This ring is the satellite's half of the joint with its launcher. A clamp band holds it until release. One is needed.

Datum: the satellite's deck face, z toward the launcher.

- Deck side: 24 M6 on a 472 mm circle, starting at 7.5°, and two 6 mm pins on the same circle at 0° and 180°.
- A 410 mm hatch lies on the deck inside the ring and must lift out through it.
- Joint face at z = 45; lip 444 mm across and 4 mm thick at its edge, with a 15 degree flank behind it for the band.
- The launcher's 4 mm clocking pin enters the joint face at 90°, 212.5 mm from the axis.
- The satellite weighs 295 kg, with its centre 0.57 m from the joint. Launch presses it on with 15 g while 5 g act across.

A band joint needs a round, true flank, so the ring is turned from a forged 6061 ring and then drilled. The forging spares most of the chips that a solid disc would make.

The bore is 416 mm, which clears the hatch by 3 mm all round. The neck is 426 mm outside, so 5 mm thick. Under 43 kN and 14.5 kN × 0.57 m = 8.3 kN m, its pressed side carries 33 + 60 = 93 N/mm, or 19 MPa.

The other side lifts with about 27 N/mm. That bends the 8 mm foot over the 25 mm from the middle of the neck's wall to the screws, to some 70 MPa between the holes. The foot reaches out to 490 mm, so that the screws are driven from outside the neck.

Two pins locate the ring and take shear. Their holes are drilled last, through the ring, the deck and the flange under it together, once the screws are tight; the model still has them cut in the ring at full size. The clocking hole is 4 mm deep and stays within the lip. It is 4.3 mm wide: at 4 mm, the pin's own size, the pin would have no play and could bind when the joint parts. The 0.15 mm of play on each side lets the satellite turn by only 0.04°.

The model, in CadQuery:

```python
"""Separation ring."""

from math import cos, radians, sin, tan
import cadquery as cq

CLEAR = {6: 6.6}  # clearance holes, ISO 273 medium
RING_PCD = 472
RING_SCREWS = 24
RING_BORE, RING_FOOT_D, RING_FOOT_T, RING_NECK_D, RING_LIP_D, RING_LIP_T, RING_H, RING_FLANK = 416, 490, 8, 426, 444, 4, 45, 15
SHEAR_PIN_D = 6
RING_KEY = (4, 4)  # the launcher's clocking pin: its diameter, and the depth of its hole
RING_KEY_PLAY = 0.3  # lets the pin leave freely when the joint parts


def polar(r, angle):
    return r * cos(radians(angle)), r * sin(radians(angle))


def circle_of(d, count, start=0):
    return [polar(d / 2, start + 360 * k / count) for k in range(count)]


def holes(d, z0, z1, at):
    return cq.Workplane("XY", origin=(0, 0, z0)).pushPoints(at).circle(d / 2).extrude(z1 - z0)


def turned(profile):
    """Revolves (diameter, z) points about z."""
    return cq.Workplane("XZ").polyline([(d / 2, z) for d, z in profile]).close().revolve(360, (0, 0), (0, 1))


RING_HOLES, RING_PINS = circle_of(RING_PCD, RING_SCREWS, 7.5), circle_of(RING_PCD, 2)
RING_KEY_AT = (0, (RING_BORE + RING_NECK_D) / 4 + RING_KEY[0] / 2)
RING_FLANK_Z = RING_H - RING_LIP_T - (RING_LIP_D - RING_NECK_D) / 2 * tan(radians(RING_FLANK))

result = (
    turned([(RING_BORE, 0), (RING_FOOT_D, 0), (RING_FOOT_D, RING_FOOT_T), (RING_NECK_D, RING_FOOT_T), (RING_NECK_D, RING_FLANK_Z),
            (RING_LIP_D, RING_H - RING_LIP_T), (RING_LIP_D, RING_H), (RING_BORE, RING_H)])
    .cut(holes(CLEAR[6], 0, RING_FOOT_T, RING_HOLES))
    .cut(holes(SHEAR_PIN_D, 0, RING_FOOT_T, RING_PINS))
    .cut(holes(RING_KEY[0] + RING_KEY_PLAY, RING_H - RING_KEY[1], RING_H, [RING_KEY_AT]))
)
```
